A solar module's glass laminate is held by four edge rails, mitred at the corners. This is the 1650 mm side. Datum: the module's outer side face, its front face and the rail's middle.

- Hold a laminate 4.9 mm thick, its edge 3 mm inside the outer face, with 0.4 mm of silicone on both faces.
- Cells begin 17.6 mm in; do not shade them.
- Take a corner key at each end: leg 50 mm long, 26.5 mm deep, starting 11 mm behind the front, toothed to 9.6 mm wide. Its last tooth ends 21.8 mm from the rail's end.
- Bolt to roof rails with M8 at ±495 and ±625 mm, using a ring spanner.
- Take an M4 earth bolt on bare metal.
- Snow: 4.4 kN, of which 665 N arrives at each end.
- Depth at most 45 mm; outdoors, -40 to 85 °C; water must drain.
- 600,000 a year.

A constant section with a groove, a closed chamber and a flange calls for extrusion, in 6063-T6.

The groove is 5.7 mm high: 4.9 mm of laminate and two 0.4 mm sealant gaps. The 11 mm face laps the glass by 8 mm and stops 6.6 mm short of the cells. Below, two 1.4 mm walls form a 9.2 mm chamber, so the 9.6 mm teeth bite. Four beads leave the key 0.05 mm a side in depth.

At 40 mm deep, the rail sees about 190 N·m at the inner bolt slots; over about 1650 mm³ that is 115 MPa, near half of typical yield.

The 32 mm flange carries 9 x 14 mm slots 23 mm in, 11 mm clear of the wall for the spanner. The 4.2 mm earth hole is cut after anodising, but its bare edge makes no sure contact with an M4 bolt: a toothed washer between lug and flange must bite through the anodising to bare metal. Near each end, 5 mm holes drain the chamber and the trough beside it. A lance, 0.8 mm deep, locks behind each key's last tooth.

The part in CadQuery (millimetres):

```python
"""Long rail."""

import cadquery as cq

LENGTH = 1650
DEPTH = 40
CELL_T = 0.2
GLASS_T, BACK_T = 3.2, 0.3
FRONT_T = 0.5
REAR_T = 0.7
SEALANT = 0.4
FACE = 11
LIP_BEVEL, GROOVE_LEAD = 0.6, (1, 0.5)
GUTTER_X, GUTTER_R, GUTTER_DEPTH = 7.5, 2, 0.8  # under the lip, for spare sealant
WALL, LIP, CHAMBER, FLANGE, FLANGE_T, RAIL_R = 1.4, 2.4, 9.2, 32, 2, 0.4  # the shelf is as thick as the lip
SLOT_W, SLOT_L, SLOT_IN = 9, 14, 23  # M8 bolts, with room for a ring spanner
SLOT_SPANS = (990, 1250)  # on each long rail the inner two for 2400 Pa, all four for 5400 Pa; no roof rail passes behind the module's junction box or its cable glands
EARTH_D, DRAIN_D, DRAIN_END = 4.2, 5, 65
KEY_GAP, KEY_PLAY, BEAD_R, BEAD_PITCH = 0.5, 0.05, 1, 6.2  # beads in the chamber hold the key level, and are shaved if it is tight
TEETH = 5
TOOTH_FIRST = 37
TOOTH_PITCH = 4
TOOTH_H = 0.8
TOOTH_LAND = 0.6
TOOTH_LAST = TOOTH_FIRST - (TEETH - 1) * TOOTH_PITCH - TOOTH_LAND
LANCE_L, LANCE_W = 5, 8
Z_GLASS = LIP + SEALANT
Z_FRONT = Z_GLASS + GLASS_T
Z_REAR = Z_FRONT + FRONT_T + CELL_T  # the cells' backs
Z_BACK = Z_REAR + REAR_T
Z_SKIN = Z_BACK + BACK_T
Z_SHELF = Z_SKIN + SEALANT
Z_KEY = Z_SHELF + LIP + KEY_GAP
KEY_H = DEPTH - FLANGE_T - KEY_GAP - Z_KEY
SLOTS = sorted((side * span / 2, SLOT_IN) for span in SLOT_SPANS for side in (-1, 1))


def rail_bar(length):
    """y inward from the outer wall, z back from the face: lip, groove, key chamber and flange."""
    inner, (run, flare) = 2 * WALL + CHAMBER, GROOVE_LEAD
    end, middle = -length / 2, Z_KEY + KEY_H / 2
    outline = (
        cq.Workplane("YZ", origin=(end, 0, 0))
        .polyline([(0, 0), (FACE - 2 * LIP_BEVEL, 0), (FACE, LIP_BEVEL), (FACE, LIP - flare), (FACE - run, LIP), (WALL, LIP),
                   (WALL, Z_SHELF), (inner - run, Z_SHELF), (inner, Z_SHELF + flare),
                   (inner, DEPTH - FLANGE_T), (FLANGE, DEPTH - FLANGE_T), (FLANGE, DEPTH), (0, DEPTH)])
        .close()
        .extrude(length)
        .edges("|X")
        .fillet(RAIL_R)
    )
    chamber = (
        cq.Workplane("YZ", origin=(end, inner / 2, middle))
        .rect(CHAMBER, KEY_H + 2 * KEY_GAP)
        .extrude(length)
        .edges("|X")
        .fillet(RAIL_R)
    )
    beads = (
        cq.Workplane("YZ", origin=(end, inner / 2, middle))
        .rarray(BEAD_PITCH, KEY_H + 2 * (KEY_PLAY + BEAD_R), 2, 2)
        .circle(BEAD_R)
        .extrude(length)
    )
    gutter = (
        cq.Workplane("YZ", origin=(end, GUTTER_X, LIP - GUTTER_DEPTH + GUTTER_R))
        .circle(GUTTER_R)
        .extrude(length)
    )
    return outline.cut(chamber).union(beads).cut(gutter)


def drains(length):
    """At each end one for the chamber, and one for the trough behind its inner wall."""
    return [(side * (length / 2 - DRAIN_END), y) for side in (-1, 1) for y in (WALL + CHAMBER / 2, 2 * WALL + CHAMBER + DRAIN_D / 2 + 0.5)]


def mitred(bar, length):
    mitre = (
        cq.Workplane("XY")
        .polyline([(-length / 2, 0), (length / 2, 0), (0, length / 2)])
        .close()
        .extrude(DEPTH)
    )
    return bar.intersect(mitre)


def lances(length, y):
    tip = length / 2 - WALL - TOOTH_LAST
    lance = (
        cq.Workplane("XY", origin=(0, 0, Z_KEY + KEY_H / 2 - LANCE_W / 2))
        .polyline([(tip, y), (tip, y - TOOTH_H), (tip + LANCE_L, y)])
        .close()
        .extrude(LANCE_W)
    )
    return lance.union(lance.mirror("YZ"))


def mitred_rail(length, staked):
    holes = (
        cq.Workplane("XY", origin=(0, 0, DEPTH))
        .pushPoints(drains(length))
        .circle(DRAIN_D / 2)
        .extrude(-(FLANGE_T + KEY_GAP))
    )
    rail = mitred(rail_bar(length), length).cut(holes)
    if staked:  # the inner wall is lanced in behind each key's last tooth: this locks the corner and bares the metal for earthing
        rail = rail.union(lances(length, WALL + CHAMBER)).cut(lances(length, 2 * WALL + CHAMBER))
    return rail


staked = True

# for ISO 4017 M8 bolts into the roof rails
slots = (
    cq.Workplane("XY", origin=(0, 0, DEPTH))
    .pushPoints(SLOTS)
    .slot2D(SLOT_L, SLOT_W)
    .extrude(-FLANGE_T)
)

# for the earth lug's M4 bolt and toothed washer
earth = (
    cq.Workplane("XY", origin=(0, SLOT_IN, DEPTH))
    .circle(EARTH_D / 2)
    .extrude(-FLANGE_T)
)

result = mitred_rail(LENGTH, staked).cut(slots).cut(earth)
```
